A robot's forearm needs a last-resort stop: a post that a lug on the forearm runs into. The post must also be the fuse. It has to hold the 10.3 kN that the drives can press with, though it may take a slight set, and fold by about 13 kN, before the aluminium plate that carries it is harmed.

From the plate's face, the socket goes 46 mm in, 16 mm in diameter, with a 12 mm floor through which an M8 screw comes from behind. Outward, the post carries a polyurethane sleeve, 44 mm outside, 15.5 mm bore and 54 mm long, which must not creep off. The lug presses on it from 26 to 54 mm out. A fitter swaps a bent post on site. Build rate: 300 robots a year, one post in each.

The lug's push acts about 40 mm from the socket's mouth. A 16 mm round bar folds when the whole section yields, at d³/6 = 679 mm³ times the yield stress. With 42CrMo4 tempered to 650 to 770 MPa that is 11 to 13 kN, just above the drives and within the plate's limit. Standard bar this thin can be harder and would fold too late, so the temper must be ordered. The skin begins to yield at about 6.5 kN, so a hard push may leave a slight set.

The shank is one plain diameter, 0.03 mm under the socket, so it can't fold at a notch and a fitter can draw it out. An M8 thread in its end takes the screw.

The sleeve's bore is slightly smaller than the post and grips it. A 22 mm collar, 3 mm thick, keeps it from creeping off. The post is turned from bar, and only the collar, which stays exposed, is painted.

CAD program (FreeCAD, mm):

```python
"""Slope post."""

import FreeCAD as App
import Part
from FreeCAD import Vector

SLIP = 0.03  # play of a pilot, off the inner piece
PITCH = {3: 0.5, 4: 0.7, 5: 0.8, 6: 1, 8: 1.25, 10: 1.5, 12: 1.75, 16: 2}
TAP_DRILL = {3: 2.5, 4: 3.3, 5: 4.2, 6: 5, 8: 6.8, 10: 8.5, 12: 10.2, 16: 14}
POST_L = 57
POST_COLLAR = (26, 3)
SLOPE_POST_D = 16
SLOPE_COLLAR = 22
SLOPE_SOCKET = 46
SLOPE_THREAD = 15


def tapped(d, depth, base):
    """Blind holes go on under the thread."""
    thread = Part.makeCylinder(d / 2, depth, base)
    drill = Part.makeCylinder(TAP_DRILL[d] / 2, depth + 2 * PITCH[d], base)
    return thread.fuse(drill)


SLEEVE_END = POST_L - POST_COLLAR[1]
foot = Vector(0, 0, -SLOPE_SOCKET)

# a lead-in on each outer corner
post = Part.makeCylinder((SLOPE_POST_D - SLIP) / 2, SLEEVE_END + SLOPE_SOCKET, foot)
post = post.makeChamfer(0.5, [e for e in post.Edges if abs(e.CenterOfMass.z + SLOPE_SOCKET) < 0.01])

collar = Part.makeCylinder(SLOPE_COLLAR / 2, POST_COLLAR[1], Vector(0, 0, SLEEVE_END))
collar = collar.makeChamfer(0.5, [e for e in collar.Edges if isinstance(e.Curve, Part.Circle)])

SLOPE_POST = post.fuse(collar).removeSplitter()
SLOPE_POST_THREAD = tapped(8, SLOPE_THREAD, foot)

result = SLOPE_POST.cut(SLOPE_POST_THREAD).removeSplitter()
Part.show(result)
```
